- Job: closes a battery bay in the side of a cargo drone's hub. While shut, it also braces the hub against racking.
- Datum: the middle of the opening; x across, z up.
- Seat: a recess 336 mm wide and 3 mm deep in the hub's corner blocks, between plates 250 mm apart. The door should lie below the blocks' outer faces.
- Receptacles for 5 mm captive quarter-turn studs are set in the hub at (±161, ±95) and (±125, 113).
- Two upright stiffening ribs lie behind it at x = ±125, with M4 threads at z = ±27 and ±81.
- Load: 2 kN of shear in its plane when one skid lands first, and rotor wash on its face.
- Opened at every battery change, outdoors.
- 160 a year.

Racking makes this more than a cover: it is a shear panel that someone takes off several times a day. Over a height of 249 mm, a 2 mm sheet carries 2 kN at 4 MPa, so strength isn't the issue. Thickness is there against buckling and against wear round the stud holes, and 2 mm leaves the door 1 mm below the blocks' faces.

I choose 7075-T6, since the load enters at six small holes that must not stretch with use. They are 5.5 mm, so that all six studs find their receptacles. Eight 4.5 mm holes take the ribs' screws.

The sheet measures 335 x 249 mm, which leaves 0.5 mm all round, enough to drop in by hand. Corners have a 2 mm radius.

With no bends or threads, it comes off the laser complete but for deburring and anodising.

The part in CadQuery (millimetres):

```python
"""Pack door, drawn lying on its inner face: x runs across the opening, and y is the brief's z."""

import cadquery as cq

CLEAR = {3: 3.4, 4: 4.5, 5: 5.5, 6: 6.6, 8: 9.0}
HUB_HALF = 125  # half the room between the plates
PANEL_T = 2
WING_STEP = 168
PANEL_SCREW_T = 161
RIB_SCREW_Z = (-81, -27, 27, 81)
DOOR_STUD_Z = (-95, 95)
STUD_D = 5
CLEAT_ALONG = 125
CLEAT_SCREW_Z = 113
DOOR_STUDS = [(s * PANEL_SCREW_T, z) for s in (1, -1) for z in DOOR_STUD_Z] + [(s * CLEAT_ALONG, CLEAT_SCREW_Z) for s in (1, -1)]
RIB_SCREWS = [(s * CLEAT_ALONG, z) for s in (1, -1) for z in RIB_SCREW_Z]
DOOR_HOLES = [(CLEAR[STUD_D], DOOR_STUDS), (CLEAR[4], RIB_SCREWS)]


def panel(holes):
    sheet = (
        cq.Workplane("XY")
        .rect(2 * WING_STEP - 1, 2 * HUB_HALF - 1)
        .extrude(PANEL_T)
        .edges("|Z")
        .fillet(2)
    )
    for d, points in holes:
        sheet = sheet.cut(cq.Workplane("XY").pushPoints(points).circle(d / 2).extrude(PANEL_T))
    return sheet


def make_pack_door():
    return panel(DOOR_HOLES)


result = make_pack_door()
```
